- Part of the little finger's linkage in a powered hand exoskeleton: it carries push and pull from a rocker down to the seat on the first finger segment.
- Upper pin at 0, lower pin at 33 mm, both M2 and parallel.
- Upper end: it works inside a fork with a 7 mm gap. A brace shares the same pin, and its tongue, 2.6 mm wide with a 6 mm eye, must swing in the middle of this part.
- Lower end: it enters a lug on the finger seat with a 3 mm gap.
- Load: take 50 N along the line of the pins, either way, with the actuator stalled.
- Indoors and dry; slow movement.
- One per device, 20 a year.

The two ends set opposite demands: a fork above and a thin tongue below. The upper end is 6.6 mm wide, 0.2 mm clear on each side of its neighbour, with a 3 mm slot for the brace. The slot runs 8.5 mm past the pin, so the brace can swing past its own eye. The lower end is 2.6 mm wide for the 3 mm lug.

I keep the full width to 19 mm and then taper to the tongue at 27 mm, with blended changes. The body is 3.5 mm deep between 6 mm eyes. Its smallest section is the tongue's, 2.6 x 3.5 = 9.1 mm², so 50 N gives 5.5 MPa. That is little for resin, and the short body is far from buckling.

It is printed in resin, on edge, so that no support touches the sliding cheeks. The 2.1 mm holes are drilled in line afterwards.

CAD program (FreeCAD, mm):

```python
"""Little first stay, from its upper pin G at the origin to its lower pin H along +X: an inner fork at the top, and a tongue for the finger seat's lug."""

import math
import FreeCAD as App
import Part
from FreeCAD import Vector

LEAD_IN = 0.3
PLAY = 0.2  # at each side of a tongue in its fork
PIVOT_HOLE = 2.1
EYE_D = 6
TONGUE_W, BAR_W, FORK_W = 2.6, 6.6, 10.4  # the three layers of a knuckle, one inside the other
STRUT_DEPTH = 3.5
SLOT_REACH = 8.5
LINKS = {
    "Little": dict(DE=56, EF=45, FK=49, CG=20, GH=33, GE=44, FI=56, KJ=28, KL=35),
    "Ring": dict(DE=56, EF=56, FK=58, CG=25, GH=39, GE=45, FI=60, KJ=33, KL=40),
    "Middle": dict(DE=60, EF=61, FK=66, CG=25, GH=41, GE=47, FI=62, KJ=35, KL=41),
    "Index": dict(DE=55, EF=53, FK=60, CG=25, GH=36, GE=45, FI=59, KJ=32, KL=41),
    "Thumb": dict(DE=53, EF=52, FJ=48, CG=20, GH=23, GE=31, FI=32),
}


def corners(solid, *points):
    """The upright edges of a prism that stand at the given points."""
    return [e for e in solid.Edges
            if any(math.hypot(e.CenterOfMass.x - x, e.CenterOfMass.y - y) < 0.01 for x, y in points)]


def prism(edge):
    """The outline between an edge and its mirror image in the X axis, extruded both ways along Z."""
    outline = [(x, -y) for x, y in edge] + edge[::-1]
    points = [Vector(x, y, -EYE_D) for x, y in outline]
    return Part.Face(Part.makePolygon(points + points[:1])).extrude(Vector(0, 0, 2 * EYE_D))


def bore(diameter, length):
    """A hole along Y with a lead-in at both mouths."""
    r, half = diameter / 2, length / 2
    tool = Part.makeCylinder(r, length + 2, Vector(0, -half - 1, 0), Vector(0, 1, 0))
    mouths = [Part.makeCone(r, r + 2 * LEAD_IN, 2 * LEAD_IN, Vector(0, s * (half - LEAD_IN), 0), Vector(0, s, 0))
              for s in (-1, 1)]
    return tool.multiFuse(mouths)


def plan(widths):
    """A link seen along Z: its width at each x, with the changes blended."""
    edge = [(x, w / 2) for x, w in widths]
    outline = prism(edge)
    return outline.makeFillet(6, corners(outline, *edge[1:-1], *[(x, -y) for x, y in edge[1:-1]]))


def slot(width, reach, eye=EYE_D):
    """The gap of a fork round a pin at the origin, running toward +X, flared at its mouth."""
    y, lip = width / 2, eye / 2
    side = [(-lip - 1, y + LEAD_IN), (-lip, y + LEAD_IN), (2 * LEAD_IN - lip, y), (reach, y)]
    gap = prism(side)
    return gap.makeFillet(0.5, corners(gap, (reach, y), (reach, -y)))


NARROW_GAP = TONGUE_W + 2 * PLAY


def straight_bar(length, depth):
    """A link seen from the side: two eyes, and a bar between them."""
    r, h, blend = EYE_D / 2, depth / 2, 3
    # centre of the blend between an eye and the bar, and its ends and middle
    cz = h + blend
    cx = math.sqrt((r + blend) ** 2 - cz ** 2)
    tx, tz = cx * r / (r + blend), cz * r / (r + blend)
    middle = Vector(-cx / (r + blend), 0, -cz / (r + blend) - 1).normalize() * blend
    mx, mz = cx + middle.x, cz + middle.z

    def arc(*points):
        return Part.Arc(*[Vector(x, 0, z) for x, z in points]).toShape()

    def line(*points):
        return Part.LineSegment(*[Vector(x, 0, z) for x, z in points]).toShape()

    return Part.Face(Part.Wire([
        arc((tx, -tz), (-r, 0), (tx, tz)),
        arc((tx, tz), (mx, mz), (cx, h)),
        line((cx, h), (length - cx, h)),
        arc((length - cx, h), (length - mx, mz), (length - tx, tz)),
        arc((length - tx, tz), (length + r, 0), (length - tx, -tz)),
        arc((length - tx, -tz), (length - mx, -mz), (length - cx, -h)),
        line((length - cx, -h), (cx, -h)),
        arc((cx, -h), (mx, -mz), (tx, -tz)),
    ]))


def forked_link(length, side, widths, gap):
    """A link along X between two eyes, with their pins along Y."""
    link = side.translated(Vector(0, -FORK_W, 0)).extrude(Vector(0, 2 * FORK_W, 0))
    link = link.common(plan(widths))
    link = link.cut(gap)
    for x, (_, width) in ((0, widths[0]), (length, widths[-1])):
        link = link.cut(bore(PIVOT_HOLE, width).translated(Vector(x, 0, 0)))
    return link.removeSplitter()


digit = "Little"

length = LINKS[digit]["GH"]
widths = [(-EYE_D, BAR_W), (max(SLOT_REACH + 1.5, length - 14), BAR_W), (length - 6, TONGUE_W), (length + EYE_D, TONGUE_W)]

result = forked_link(length, straight_bar(length, STRUT_DEPTH), widths, slot(NARROW_GAP, SLOT_REACH))
Part.show(result)
```
